- Cross member under the joint where a conveyor's fixed deck ends and a ramp lip begins.
- Datum: the top of the two side flanges, and the joint line. The flanges' inner edges are 1,110 mm apart.
- The 3 mm deck ends at the joint line. It is welded to the member from below, along the member's rear edge, because a bead on the joint line would keep the lip from lying flat. The 3 mm lip lies ahead of the line and must come off for replacement.
- The lip has four countersunk M4 x 8 screws, 18 mm ahead of the line, at 150 and 430 mm either side of the middle.
- A moving section slides past 20 mm below the datum. Nothing may hang that low.
- Parcels up to 60 kg cross the joint, on a belt.
- Dry indoor hall. 150 a year.

The space sets the shape: one member has to carry two sheets, hold threads and stay above the moving section. Flat bar of 60 x 15 mm does this. It lies centred under the joint, so deck and lip each get about 30 mm of support, and 5 mm of air is left below.

The bar spans the full 1,110 mm between the flanges. A 60 kg parcel at mid-span, with no help from the deck, gives 589 N x 1.11 m / 4 = 163 N m. On a section modulus of 2,250 mm³ that is 73 MPa, so mild steel S235 is enough. On its own the bar would sag 4.7 mm, just within the 5 mm of air; the deck welded to it stiffens it.

The bar is sawn to length, and four holes are drilled through and tapped M4, 18 mm off its centre line. A screw reaches 5 mm into the bar after passing the lip. The threads are masked when the frame is painted.

CAD program (build123d, mm):

```python
"""Base lip bar, along Z about its middle. Y points up and -X ahead, to the lip; the joint line is at x = 0 and the top of the flanges at y = 7.5."""

from build123d import *

BASE, BOOM_1, BOOM_2, BOOM_3 = SECTIONS = range(4)
HALF = (625, 577, 529, 482)
TOP_FLANGE = (70, 70, 65, 36)
LIP_FLAT = 80
LIP_SCREW_Y = 62
LIP_SCREW_X = (-430, -150, 150, 430)
LIP_BAR = (60, 15)
CUT = Mode.SUBTRACT


def bar(width, height, length, wall=0):
    """Flat bar or box tube along Z, about its middle."""
    with BuildPart() as part:
        with BuildSketch():
            if wall:
                RectangleRounded(width, height, 2 * wall)
                RectangleRounded(width - 2 * wall, height - 2 * wall, wall, mode=CUT)
            else:
                Rectangle(width, height)
        extrude(amount=length / 2, both=True)
    return part.part


k = BASE

with BuildPart() as part:
    add(bar(*LIP_BAR, 2 * (HALF[k] - TOP_FLANGE[k])))
    with Locations(*[Location((LIP_SCREW_Y - LIP_FLAT, 0, x), (90, 0, 0)) for x in LIP_SCREW_X]):
        Hole(4 / 2)

result = part.part
```
